A cast end cover has two air ducts lying open in the floor of a recess. This part closes them and backs up a rubber gasket. Datum: x from the mid-plane, y up from the base, in mm.

- Recess wall: radius 12.8 round (±16.5, 18.5), radius 3.9 round (±26.7, 29), 20 high in between. Straight flanks join the two radii; the outer ones give way, by about 0.6, to walls of radius 3.2 round (±32.8, 25.2), which enclose the cover's upper switch notches. Ears of radius 3.9 surround tapped M2.5 holes at (±22.5, 34.6) and (−8.5, 5.4). The recess depth will be cut to suit.
- Air passes through at the ducts' ends: (±26.2, 28.5), (−13, 23) and (13, 14).
- Behind: a seal loop round each duct; the larger encloses about 325 mm² at 0.6 MPa.
- In front: the gasket's squeeze allows about 0.05 of give.
- It must not fit the wrong way round.
- Yearly need: 20,000.

The part is flat with a few holes, so it is stamped from aluminium 5052-H32 sheet: pierced first, then blanked against a pad that keeps it flat.

Air under the larger loop lifts it with at most 0.6 × 325 = 195 N. The sheet is 2.28 mm thick; I estimate 0.04 mm of give, still to be tested. The thickness also suits piercing, because the four air holes are 2.3 mm across and so no smaller than the sheet is thick.

The outline follows the recess with 0.2 mm of play all round, and 2.8 mm holes pass the three M2.5 screws. The lower ear lies 8.5 mm off the middle. A plate turned over would foul the recess wall, so it goes in one way only.

The part in CadQuery (millimetres):

```python
"""Inner plate."""

from math import acos, atan2, copysign, cos, degrees, hypot, radians, sin
import cadquery as cq

m2_5_clear = 2.8
bore_x = 16.5
bore_z = 18.5
passage_x = 26.7
passage_z = 29
groove_x = 32.8
groove_zs = (11.3, 25.2)
notch_d = 4.4
bead_groove_w = 1.8
bead_r = 11.9
duct_rise = 4.5
duct_x, duct_z = passage_x - 0.5, passage_z - 0.5
duct_a = [(duct_x, duct_z), (20.5, bore_z + duct_rise), (-13, bore_z + duct_rise)]  # each passage crosses to the other bore
duct_b = [(-duct_x, duct_z), (-19, bore_z - duct_rise), (13, bore_z - duct_rise)]
plate_t, plate_play, plate_waist, plate_hole_d = 2.28, 0.2, 20, 2.3  # screwed down, it gives 0.04 over a live duct
lobe_r, ear_r, ear_l, ear_fillet = 3.9, 3.9, 6, 1.2  # the recess round each passage and each of the plate's screws
notch_wall, recess_corner = 1, 3.5  # the recess gives way to the upper switch notches
plate_screws = [(-22.5, 34.6), (22.5, 34.6), (-8.5, 5.4)]  # the lower ear is off centre, so the plate goes in one way up only


def polar(r, angle):
    return r * cos(radians(angle)), r * sin(radians(angle))


def teardrops():
    """Two drop shapes, each round a bore and its passage."""
    big, small = bead_r + bead_groove_w / 2, lobe_r
    reach = hypot(passage_x - bore_x, passage_z - bore_z)
    nx, ny = polar(1, degrees(acos((big - small) / reach)))
    drop = (
        cq.Workplane("XY")
        .moveTo(big * nx, big * ny)
        .threePointArc((-big, 0), (big * nx, -big * ny))
        .lineTo(reach + small * nx, -small * ny)
        .threePointArc((reach + small, 0), (reach + small * nx, small * ny))
        .close()
        .extrude(-1)
    )
    left, right = [
        drop.rotate(
            (0, 0, 0), (0, 0, 1), degrees(atan2(passage_z - bore_z, side * (passage_x - bore_x)))
        ).translate((side * bore_x, bore_z, 0))
        for side in (-1, 1)
    ]
    return left.union(right)


def plate_outline(play, ears=plate_screws):
    """The blind cover's recess, with an ear for each screw, less play all round."""
    waist = cq.Workplane("XY").center(0, bore_z).rect(2 * bore_x, plate_waist).extrude(-1)
    lugs = (
        cq.Workplane("XY")
        .pushPoints([(x, y + copysign(ear_l / 2, bore_z - y)) for x, y in ears])
        .slot2D(ear_l + 2 * ear_r, 2 * ear_r, 90)
        .extrude(-1)
    )
    notches = (
        cq.Workplane("XY")
        .pushPoints([(-groove_x, groove_zs[1]), (groove_x, groove_zs[1])])
        .circle(notch_d / 2 + notch_wall)
        .extrude(-1)
    )
    return (
        teardrops()
        .union(waist)
        .union(lugs)
        .cut(notches)
        .faces(">Z")
        .wires()
        .toPending()
        .offset2D(-recess_corner)
        .offset2D(recess_corner + ear_fillet)
        .offset2D(-ear_fillet - play)
    )


plate = plate_outline(plate_play).extrude(plate_t, combine=False)
plate = (
    cq.Workplane(obj=plate.val())
    .faces(">Z")
    .workplane(origin=(0, 0, 0))
    .pushPoints([duct_a[0], duct_a[-1], duct_b[0], duct_b[-1]])
    .hole(plate_hole_d)
    .pushPoints(plate_screws)
    .hole(m2_5_clear)
)

result = plate
```
